A toy locomotive's sloping nose hangs from two short cross-shaped axles that point back at the deck. Design the piece that receives one of them and fixes it to a vertical pin.

Datum is the joint plane in front. The axle reaches 7.8 mm beyond it, measures 4.65 mm over its tips and has arms 1.85 mm wide; its last 0.6 mm tapers. It must not turn, and must hold by friction yet pull out by hand. The pin's axis crosses the axle's line 12 mm behind the datum. The pin is 4.8 mm with ribs at 4.93 mm, and it runs on into pieces above and below, in layers 8 mm apart. Its collar, 5.8 mm across and 1.4 mm long, is centred on the joint with the piece below. Another piece begins 16.2 mm behind the datum, and one stands alongside, 4.1 mm from the axle's line.

A child leaning on the nose puts 15 N downward on the axle, 12 mm in front of the datum. Two go into each kit, 40,000 a year.

An axle socket and a pin hole at right angles have to share less than 16 mm of length. I make the front a round end, 7.3 mm across, that flares into a one-hole beam end, 15.7 mm long in all.

The cross socket is blind. Its floor lies 0.3 mm beyond the axle's tip and leaves about 1.5 mm of wall before the pin hole. The socket is free on the axle's tips and flanks, at 4.75 x 1.9 mm. Two small ribs, 4.58 mm apart near the floor, are 0.07 mm tight and do the holding. Only the last part of the push is therefore stiff. The force needs a test.

Leaning on the nose gives 15 x 24 = 360 N mm at the pin hole. With a modulus of about 21 mm³ there, the stress is 17 MPa, which suits ABS. The mould opens along the pin hole, and one side core forms the socket.

CAD program (CadQuery, mm):

```python
"""Connector 2. The joint plane in front is x = -4; the axle enters toward +X, and the pin's axis is upright, along Z, at x = 8."""

import math
import cadquery as cq

PITCH = 8
THICK = 7.8  # along a hole
WIDE = 7.6
HOLE = 4.85
RECESS = 6.0
LAND = 6.2  # the plain length of a hole between its two recesses
CROSS, CROSS_ARM, CROSS_LEAD = 4.75, 1.9, 1.0  # free on an axle's tips and on its flanks, which carry the torque
CROSS_GRIP, CROSS_RIB_WIDE, CROSS_RIB_LONG = 4.58, 0.8, 1.5  # two opposite ribs hold the axle
EDGE = 0.2
DRAFT = 0.6
AXLE_LEAD = 0.6
HALF, RADIUS = THICK / 2, WIDE / 2
SLOPE = math.tan(math.radians(DRAFT))


def turned(points):
    """A solid of revolution about Z, from (radius, z) points."""
    return cq.Workplane("XZ").polyline(points).close().revolve(360, (0, 0), (0, 1))


def cross(plane, across, arm):
    """The outline of a cross with round ends, drawn on a workplane."""
    r, a = across / 2, arm / 2
    e = math.sqrt(r**2 - a**2)
    return (
        plane.moveTo(e, -a)
        .threePointArc((r, 0), (e, a))
        .lineTo(a, a)
        .lineTo(a, e)
        .threePointArc((0, r), (-a, e))
        .lineTo(-a, a)
        .lineTo(-e, a)
        .threePointArc((-r, 0), (-e, -a))
        .lineTo(-a, -a)
        .lineTo(-a, -e)
        .threePointArc((0, -r), (a, -e))
        .lineTo(a, -a)
        .close()
    )


def pin_hole():
    """A round hole along Z, with a recess at each mouth for a pin's collar or barbs."""
    mouth = HOLE / 2 + LAND / 2 * SLOPE
    side = [(mouth, LAND / 2), (RECESS / 2, LAND / 2), (RECESS / 2 + SLOPE, PITCH / 2), (0, PITCH / 2)]
    return turned([*((r, -z) for r, z in reversed(side)), (HOLE / 2, 0), *side])


def cross_ribs(low, high):
    """The two ribs in the ends of a cross hole's arms on Y, ramped off at their sides and beyond low and high."""
    crest, root, ramp = CROSS_GRIP / 2, CROSS_GRIP / 2 + 0.4, 1
    side, edge = CROSS_RIB_WIDE / 2, math.sqrt(crest**2 - (CROSS_RIB_WIDE / 2) ** 2)
    wedges = (
        cq.Workplane("XY")
        .polyline([(0, edge - side / 2), (side + ramp, edge + ramp / 2), (-side - ramp, edge + ramp / 2)])
        .close()
        .extrude(PITCH, both=True)
        .mirror("XZ", union=True)
    )
    return turned([(root, low - ramp), (root, high + ramp), (crest, high), (crest, low)]).intersect(wedges)


def cross_hole():
    """A blind cross hole along Z with a lead-in at its mouth; it is entered from +Z, and its ribs run to its floor."""
    start = HALF - CROSS_LEAD
    lead = cross(cq.Workplane("XY", origin=(0, 0, start)), CROSS, CROSS_ARM)
    lead = cross(lead.workplane(offset=CROSS_LEAD), CROSS + 0.35, CROSS_ARM + 0.3).loft(ruled=True)
    bore = cross(cq.Workplane("XY", origin=(0, 0, start)), CROSS, CROSS_ARM).extrude(-(2 * HALF + 0.2 - CROSS_LEAD))
    return bore.union(lead).cut(cross_ribs(-HALF - 1, AXLE_LEAD + CROSS_RIB_LONG - HALF))


def plank(length):
    """A beam's body, drafted both ways from the parting in its middle."""
    return (
        cq.Workplane("XY")
        .slot2D(length, WIDE)
        .extrude(HALF, taper=DRAFT)
        .mirror("XY", union=True)
        .faces(">Z or <Z")
        .edges()
        .fillet(EDGE)
    )


end = 2 * PITCH
neck = turned(
    [
        (0, -HALF),
        (RADIUS - 0.35, -HALF),
        (RADIUS - 0.15, EDGE - HALF),
        (RADIUS - 0.15, -2),
        (RADIUS + 2, PITCH - 1),
        (RADIUS + 2, end),
        (0, end),
    ]
).rotate((0, 0, 0), (0, 1, 0), 90)

result = (
    plank(2 * PITCH + WIDE)
    .intersect(neck)
    .cut(cross_hole().rotate((0, 0, 0), (0, 1, 0), -90))
    .cut(pin_hole().translate((PITCH, 0, 0)))
)
```
